A leg adapter rocks on an artificial foot, and this part is the spring between them. It also stops the motion. X points to the toes; Z runs up the leg's axis from the sole under the ball of the foot; millimetres.

- Above: an oval flange, X −37 to 41, Y ±24.25. Its underside is at Z 57.5 within 46 diameter, then rises 1 in 12.
- Below: a plane at Z 35 on the axis, falling 8° toward the heel, with a round-ended centring boss 44.1 × 33.6 and 3.5 high, its middle at X 0.75.
- Through the middle pass a fork 31 wide (Y) and a plate 38 long (X).
- The flange turns about Z 69.5: 15° down at the rear, 7° in front, 7° to each side. It also twists 5° each way about the leg's axis.
- Wanted: about 40 N m near 10° rearward, about 80 N m at 7° forward, no rattle at rest.
- Three stiffness grades, exchanged by the fitter.
- Sweat and rain; 3,000 feet a year.

An elastomer squeezed much beyond a quarter of its height takes a set, so the stroke sets the height. At 15° the flange comes down about 6 mm into the rear, which is about 25 mm tall: 24%. The front, 19 mm tall, loses about 4 mm at 7°.

The outline stays 0.5 mm inside the flange's. A 44.5 × 34 mm bore clears the boss and leaves sides 6.75 mm thick. Those sides stand about 2.4 mm above the fitted flange's underside, so tightening the ankle preloads them and removes the rattle, while the front barely touches. The top is crowned lengthwise, and across with a 200 mm radius, so that the flange rolls on to it. All edges are rounded.

Polyurethane of 90 Shore A serves for the middle grade, and the other grades come from the same mould. It is compression moulded and parted at half height, away from the bearing faces. The torques are estimates until tested. Full lean with full tilt goes a little past the quarter.

The model, in FreeCAD:

```python
"""Rocking ring."""

import math
import FreeCAD as App
import Part
from FreeCAD import Vector

FLANGE_REAR, FLANGE_FRONT, FLANGE_W, FLANGE_STRAIGHT = 37, 41, 48.5, 8
SEAT_Z, SEAT_SLOPE = 35, 8  # the ring's seat falls toward the heel, where the stroke is longest
RING_BORE = (-21.5, 23, 34)  # rear, front, width
RING_INSET = 0.5
RING_ROUND, RING_EDGE = 2, 1.2  # its outer top edge, and the others
RING_CROWN = 200  # radius of its top across the foot
RING_TOP = [(-38, 55), (-28, 56.3), (-18, 58.1), (-8, 60.3), (2, 60.9), (12, 59.3), (22, 58), (32, 58.2), (42, 58)]  # x, z; the ring is drawn at its free height
SEAT = App.Placement(Vector(0, 0, SEAT_Z), App.Rotation(Vector(0, 1, 0), -SEAT_SLOPE))
FAR = 150  # reaches past any piece's side


def flange_outline(grow=0):
    """Half an ellipse behind the leg's axis and one ahead of it, with a short straight between them."""
    half = FLANGE_W / 2 + grow
    rear = Part.Ellipse(Vector(0, 0, 0), FLANGE_REAR + grow, half)
    front = Part.Ellipse(Vector(FLANGE_STRAIGHT, 0, 0), FLANGE_FRONT - FLANGE_STRAIGHT + grow, half)
    return Part.Face(Part.Wire([
        Part.ArcOfEllipse(rear, math.pi / 2, 3 * math.pi / 2).toShape(),
        Part.makeLine(Vector(0, -half, 0), Vector(FLANGE_STRAIGHT, -half, 0)),
        Part.ArcOfEllipse(front, -math.pi / 2, math.pi / 2).toShape(),
        Part.makeLine(Vector(FLANGE_STRAIGHT, half, 0), Vector(0, half, 0)),
    ]))


def over_seat():
    """All that lies over the ring's seat."""
    box = Part.makeBox(FAR, FAR, FAR, Vector(-FAR / 2, -FAR / 2, 0))
    return box.transformed(SEAT.toMatrix())


def bore_plan():
    """The ring's bore."""
    rear, front, width = RING_BORE
    r = width / 2
    x0, x1 = rear + r, front - r
    return Part.Face(Part.Wire([
        Part.Arc(Vector(x0, r, 0), Vector(rear, 0, 0), Vector(x0, -r, 0)).toShape(),
        Part.makeLine(Vector(x0, -r, 0), Vector(x1, -r, 0)),
        Part.Arc(Vector(x1, -r, 0), Vector(front, 0, 0), Vector(x1, r, 0)).toShape(),
        Part.makeLine(Vector(x1, r, 0), Vector(x0, r, 0)),
    ]))


def make_rocking_ring():
    """Its tall rear yields at heel strike, its front bears the roll-over, its sides take tilt and twist. Tightening the ankle preloads it.
    Its top is crowned both ways, so that the flange rolls on to it and squeezes no place by more than a quarter at the end of any axis."""
    edge = FLANGE_W / 2 + 1
    drop = RING_CROWN - math.sqrt(RING_CROWN**2 - edge**2)
    sections = []
    for x, z in RING_TOP:
        left, right = Vector(x, -edge, z - drop), Vector(x, edge, z - drop)
        foot_right, foot_left = Vector(x, edge, 0), Vector(x, -edge, 0)
        sections.append(Part.Wire([
            Part.Arc(left, Vector(x, 0, z), right).toShape(),
            Part.makeLine(right, foot_right),
            Part.makeLine(foot_right, foot_left),
            Part.makeLine(foot_left, left),
        ]))
    ring = Part.makeLoft(sections, True, False, False, 8)

    up = Vector(0, 0, FAR)
    wall = flange_outline(-RING_INSET).extrude(up).cut(bore_plan().extrude(up))
    ring = ring.common(wall).common(over_seat())

    mid_z = 45  # between the seat and the top
    mid_y = (RING_BORE[2] + FLANGE_W) / 4  # between the bore's side and the outer side

    def is_under(e):
        return all(v.Z < mid_z for v in e.Vertexes)

    def is_top_outer(e):
        return all(v.Z > mid_z and abs(v.Y) > mid_y for v in e.Vertexes)

    def is_top_inner(e):
        return all(v.Z > mid_z and abs(v.Y) < mid_y for v in e.Vertexes)

    ring = ring.makeFillet(RING_ROUND, [e for e in ring.Edges if is_top_outer(e)])
    return ring.makeFillet(RING_EDGE, [e for e in ring.Edges if is_top_inner(e) or is_under(e)])


result = make_rocking_ring()
Part.show(result)
```
